Needed: the fitting that joins a card litter bin to its free-turning pivot. While the bin is carried, the same fitting sets it down on a fixed rest.

Measured from the tipping axis, x forward and z up:
- The bin's side is 1.5 mm card, reachable from inside the bin. A supporting bar stands 5.5 mm outside it.
- The bar holds a ball bearing with a 3 mm bore. Its inner ring, with a 0.5 mm shim, is clamped to this fitting by an M3 screw from outside.
- The rest is fixed to the bar and stands 4 mm in from it, toward the bin. Its flat top lies at z = 5 mm, from x = 30.5 to 43.5 mm.
- The bin tips rearward through 160°, and its front rises off the rest.
- Load: 3 N at the pivot and up to 3 N on the rest.
- Dry use; five a year.

Card tears at a single screw, so the fitting must spread its load, and the 5.5 mm gap leaves little room for nuts. I use a 4 mm aluminium plate with threads in the plate itself. It is laser cut, then drilled and tapped in a jig. It leaves 1.5 mm to the bar.

A 26 mm disc surrounds the pivot, where an M3 thread takes the bearing's screw. From the disc an arm runs forward to x = 47 mm. Its underside is at z = 5 mm, so it lies flat along the whole top of the rest, over 2.5 mm of its 4 mm width, and lifts away as the bin tips.

Three more M3 threads take screws from inside the bin. One is below and behind the pivot, and two are along the arm at x = 20 and 42 mm. This spread lets the card resist turning as well as weight.

CAD program (CadQuery, mm):

```python
"""Idle hub.

The origin is on the tipping axis, x runs forward and y up: y here is z in the text above.
Here z runs from the card (z = 0) toward the bar.
"""

import math
import cadquery as cq


def polar(radius, angle, centre=(0, 0)):
    return centre[0] + radius * math.cos(math.radians(angle)), centre[1] + radius * math.sin(math.radians(angle))


M3 = 3
BIN_HUB_R = 13
BIN_HUB_T = 4
REST_H = 10
BIN_SCREWS = [polar(9.5, 225), (20, 9), (42, 9)]


def bin_hub():
    """Screwed to a side of the bin, about the tipping axis."""
    radius, under, end = BIN_HUB_R, REST_H / 2, BIN_SCREWS[-1][0] + 5
    hub = (
        cq.Workplane("XY")
        .moveTo(0, radius)
        .lineTo(end, radius)
        .lineTo(end, under)
        .lineTo(math.sqrt(radius**2 - under**2), under)
        .threePointArc(polar(radius, 225), (0, radius))
        .close()
        .extrude(BIN_HUB_T)
        .edges("|Z and >X")
        .fillet(2)
    )
    screws = cq.Workplane("XY").pushPoints(BIN_SCREWS).circle(M3 / 2).extrude(BIN_HUB_T)
    return hub.cut(screws)


hub = bin_hub().cut(cq.Workplane("XY").circle(M3 / 2).extrude(BIN_HUB_T))

result = hub
```
